Design the axle of a prosthetic knee. It turns with the thigh part, which fills the middle 35.7 mm and has a 12 mm bore. The frame carries it in two PTFE-lined bushes of 12 mm bore, from 18 to 27 mm either side of the middle plane.

A cone-point M4 screw comes down through the thigh part at the middle plane. On the outer side a flat spiral spring, 4 mm wide and of 1.5 mm strip, lies from 28.3 to 32.3 mm. Its inner end crosses the axle 20 degrees from the screw's line, leaning toward the back of the knee at the top, brings up to 2 N m, and must not creep off; there is room to 36 mm. On the inner side, a magnet carrier with a 7 mm stem, 3 mm long, must seat 26 mm from the middle.

The worst radial load is 9 kN, with the knee against its stop. Some sweat gets in. 300 a year.

The lined bushes need a hard, smooth shaft, and sweat rules out plain bearing steel. The axle is turned from 420 stainless, hardened, and ground to 11.97 mm, which gives the bushes their running play.

Each bush takes 4.5 kN. From the bush's middle to the thigh part is about 5 mm, so the axle bends with 4500 × 5 / 170 mm³ = 132 MPa.

A conical dimple at the middle plane receives the screw's point. It holds the axle both endwise and in rotation, so no shoulder is needed and the axle slides in from one side. The outer end has a 1.6 mm slot, open at the end, that the spring's strip slips into. A circlip groove beyond the spring keeps it there.

The inner end stops at 26 mm and has a 7 mm seat, 3.5 mm deep, for the carrier's stem. Slot, dimple and groove are cut before hardening.

CAD program (CadQuery, mm):

```python
"""Knee axle.

z runs along the axle from the middle plane toward the inner side, x points to the toes with the knee straight, and -y is up.
So DOWN points to the outer side here, and IN the way the screw comes down.
"""

import cadquery as cq

DOWN = (0, 0, -1)
IN = (0, 1, 0)
GROUND = 0.03  # a ground pin is so much under the size of its composite bush (f7)
LOCK_TIP = 1
LOCK_DEPTH = 1.2

HEAD_Y = 28
KNEE_AXLE_D = 12
ASSIST_W = 4
ASSIST_T = 1.5
ASSIST_Y = HEAD_Y + 0.3
AXLE_FROM = -34.7
AXLE_TO = HEAD_Y - 2
AXLE_R = (KNEE_AXLE_D - GROUND) / 2
CARRIER_STEM_R = 3.5
CARRIER_STEM_L = 3
CIRCLIP_Y, AXLE_SLOT_W, AXLE_SLOT_FLOOR, AXLE_SLOT_TURN = ASSIST_Y + ASSIST_W + 0.1, ASSIST_T + 0.1, 0.1 - ASSIST_Y, 70  # the slot for the spring's tang, from the toes with the knee straight
KNEE_AXLE = [(0, AXLE_FROM), (5.6, AXLE_FROM), (AXLE_R, AXLE_FROM + 0.4), (AXLE_R, -CIRCLIP_Y - 1.1), (5.75, -CIRCLIP_Y - 1.1), (5.75, -CIRCLIP_Y), (AXLE_R, -CIRCLIP_Y), (AXLE_R, AXLE_TO - 0.4), (5.6, AXLE_TO),
             (CARRIER_STEM_R + 0.3, AXLE_TO), (CARRIER_STEM_R, AXLE_TO - 0.3), (CARRIER_STEM_R, AXLE_TO - CARRIER_STEM_L - 0.5), (0, AXLE_TO - CARRIER_STEM_L - 0.5)]

axle = cq.Workplane("XZ").polyline(KNEE_AXLE).close().revolve(360, (0, 0, 0), (0, 1, 0))

slot = (
    cq.Workplane(cq.Plane((0, 0, AXLE_SLOT_FLOOR), (1, 0, 0), DOWN))
    .rect(2 * KNEE_AXLE_D, AXLE_SLOT_W)
    .extrude(10)
    .rotate((0, 0, 0), (0, 0, 1), AXLE_SLOT_TURN)
)
axle = axle.cut(slot)

# for the lock screw's point
lock = cq.Solid.makeCone(
    LOCK_DEPTH + LOCK_TIP / 2, 0, LOCK_DEPTH + LOCK_TIP / 2,
    pnt=cq.Vector(0, -KNEE_AXLE_D / 2, 0), dir=cq.Vector(*IN),
)
axle = axle.cut(cq.Workplane(obj=lock))

result = axle
```
